Each breaker has two moving contacts, line and neutral. One design should serve both, so we need 1,000,000 a year. Each carries 16 A at 230 V and turns on a 4.2 mm hub, the origin for all sizes here.

The fixed contact faces down, 18 to 21 mm behind the hub. It lies 5.0 mm above it for line and 4.6 mm for neutral. Open, the arm's root points 12° below level, and the gap must be at least 4 mm. It should touch at about 3° above level for line and 2° for neutral.

With the root level, a spring lifts it from 1.5 mm below the axis, 9.5 mm back, and gives 4.5 N at the contact. A 3.2 mm bar, centred 5.8 mm back and 3.1 mm up, drags it open. The arm runs in a slot 1.6 mm wide, 13 mm back.

A flexible lead is welded on 5 to 6 mm above the axis. The closed neutral arm must also press a leaf that stands 1.2 mm in front of the axis, from 5.7 mm up.

I blank the arm flat from 1.2 mm copper and let it stand on edge. A flat part fits either pole, and in the 1.6 mm slot it has 0.2 mm of play a side. On edge it is also stiff where the load acts: 4.5 N x 10.3 mm = 46 N·mm at the spring, or 26 MPa in a blade 3 mm high.

The blade's section is 3 x 1.2 = 3.6 mm², so 16 A gives 4.4 A/mm². The eye is 7.4 mm across with a 4.3 mm bore. The two sides together keep 3.7 mm².

The end rises 2.4 mm and is rounded to 1.5 mm radius. It meets the fixed contacts at the angles asked, on a curve in both poles. Open, the gaps are 5.3 and 4.9 mm.

A tail 3 mm wide rises 6.8 mm above the axis. It takes the lead, and its front edge reaches the leaf above the leaf's lower end. Silver plating of 8 micrometres keeps the contact resistance low.

The part in OpenSCAD (millimetres):

```openscad
// Contact arm.

$fn = 96;

HUB_BORE = 4.3;
ARM = [[0, 0], [-10, 0], [-19.8, 2.4]];
ARM_W = 3;
ARM_T = 1.2;
EYE_R = 3.7;
ARM_TAIL = 6.8;
BEND_R = 5;  // inside the arm's bend
FILLET_R = 0.6;
eps = 0.01;

function polar(r, a) = r * [cos(a), sin(a)];

function arc(centre, r, from, to, steps = 16) =
    [for (i = [0 : steps]) centre + polar(r, from + (to - from) * i / steps)];

// The bent strip, with concentric arcs inside and outside its bend.
module arm() {
    run = ARM[2] - ARM[1];
    bend = atan2(run.y, -run.x);
    mid_r = BEND_R + ARM_W / 2;
    centre = ARM[1] + [mid_r * tan(bend / 2), mid_r];
    side = polar(ARM_W / 2, -90 - bend);

    polygon(concat(
        [ARM[0] + [0, ARM_W / 2], ARM[0] - [0, ARM_W / 2]],
        arc(centre, BEND_R + ARM_W, -90, -90 - bend),
        [ARM[2] + side, ARM[2] - side],
        arc(centre, BEND_R, -90 - bend, -90)
    ));
    translate(ARM[2]) circle(ARM_W / 2);
}

module blank() {
    // outer corners, then the inner ones around the eye
    offset(r = FILLET_R) offset(delta = -FILLET_R)
        offset(r = -FILLET_R) offset(delta = FILLET_R)
            union() {
                arm();
                translate([-ARM_W / 2, 0]) square([ARM_W, ARM_TAIL]);
                circle(EYE_R);
            }
}

difference() {
    translate([0, 0, -ARM_T / 2]) linear_extrude(ARM_T) blank();
    cylinder(d = HUB_BORE, h = ARM_T + 2 * eps, center = true);
}
```
